Small gear wanted for a worm gear motor that turns wafer holders at 12 rpm. Distances run along the motor's shaft from the gearbox's face.

The shaft is 6 mm in diameter, 14 long, with a flat 0.5 mm deep from 3 mm out to its end. A 3 mm mounting plate lies on the gearbox. The mating gear is brass: module 1, 20 degrees, 52 teeth, its teeth from 11 to 19 mm, its axis 39 mm from the shaft. Beyond that, nothing is in the way until 50 mm. The motor gives 0.5 N m in normal work and is limited to about 1 N m in a jam. It turns back and forth a few times a minute, in a dry clean room, and the part must come off with a hex key. Forty a year.

Centre distance and module leave one answer for the teeth: 2 x 39 - 52 = 26. They are hobbed on a blank turned from stainless 303, which runs well against brass and does not rust without oil.

The part sits from 4 to 18 mm, 1 mm clear of the mounting plate. Its 8 mm tooth face overlaps the gear's by 7. In a jam the tooth force is 1 / 0.013 = 77 N, or about 32 MPa at the root, so the teeth need not be wider or hardened.

A 16 mm hub faces the motor. An M4 set screw through it bears on the shaft's flat, with 5 mm of thread in the hub's wall. The bore is 6.02 mm and slips on. The teeth are thinned by 0.1 mm for backlash.

The model, in build123d:

```python
"""Pinion. z = 0 is its toothed end, 18 mm from the gearbox's face; z runs toward the motor."""

import math
from build123d import *

LEAD_IN = 0.5
FIT = 0.02  # the bore is this much over the shaft, to slip on
MODULE = 1
PINION_TEETH = 26
GEAR_FACE = 8
BACKLASH = 0.1
PINION_L = 14
PINION_HUB = 16
PINION_BORE = 6
UP = (0, 0, 1)
REAR = (1, 0, 0)
FAR = (0, 1, 0)
LOW = (Align.CENTER, Align.CENTER, Align.MIN)


def at(x, y, z, way=UP, x_dir=None):
    """A place whose z axis points the given way."""
    return Plane((x, y, z), x_dir=x_dir or (FAR if abs(way[0]) > 0.9 else REAR), z_dir=way).location


def facing(way, points, z=None):
    """Places for holes whose mouths face this way."""
    return Locations(*[at(*(p if z is None else (*p, z)), way) for p in points])


def set_screw_hole(outside):
    """M4 from the current place, a hub's outside, in to its axis."""
    Cylinder(2, outside, align=(Align.CENTER, Align.CENTER, Align.MAX), mode=Mode.SUBTRACT)


def seat(d, depth=None):
    """A fitted bore with its lead-in."""
    CounterSinkHole(d / 2, d / 2 + LEAD_IN, depth, counter_sink_angle=90)


def involute_teeth(teeth):
    """The outline of a spur gear, 20 degree pressure angle, with a tooth on +x."""
    pitch_r = MODULE * teeth / 2
    base, root, tip = pitch_r * math.cos(math.radians(20)), pitch_r - 1.25 * MODULE, pitch_r + MODULE
    unwound = lambda r: math.tan(math.acos(min(base / r, 1))) - math.acos(min(base / r, 1))
    half = lambda r: (math.pi * MODULE / 2 - BACKLASH) / (2 * pitch_r) + unwound(pitch_r) - unwound(r)
    radii = [root + (tip - root) * k / 6 for k in range(7)]
    point = lambda r, a: (r * math.cos(a), r * math.sin(a))
    with BuildSketch() as outline:
        with BuildLine():
            for k in range(teeth):
                a, b = 2 * math.pi * k / teeth, 2 * math.pi * (k + 1) / teeth
                Spline(*[point(r, a - half(r)) for r in radii])
                RadiusArc(point(tip, a - half(tip)), point(tip, a + half(tip)), -tip)
                Spline(*[point(r, a + half(r)) for r in radii[::-1]])
                RadiusArc(point(root, a + half(root)), point(root, b - half(root)), -root)
        make_face()
    return outline.sketch


with BuildPart() as pinion:
    extrude(involute_teeth(PINION_TEETH), amount=GEAR_FACE, dir=UP)
    Cylinder(PINION_HUB / 2, PINION_L, align=LOW)
    with Locations((0, 0, PINION_L)):
        seat(PINION_BORE + FIT)
    with facing(REAR, [(PINION_HUB / 2, 0, (GEAR_FACE + PINION_L) / 2)]):
        set_screw_hole(PINION_HUB / 2)

result = pinion.part
```
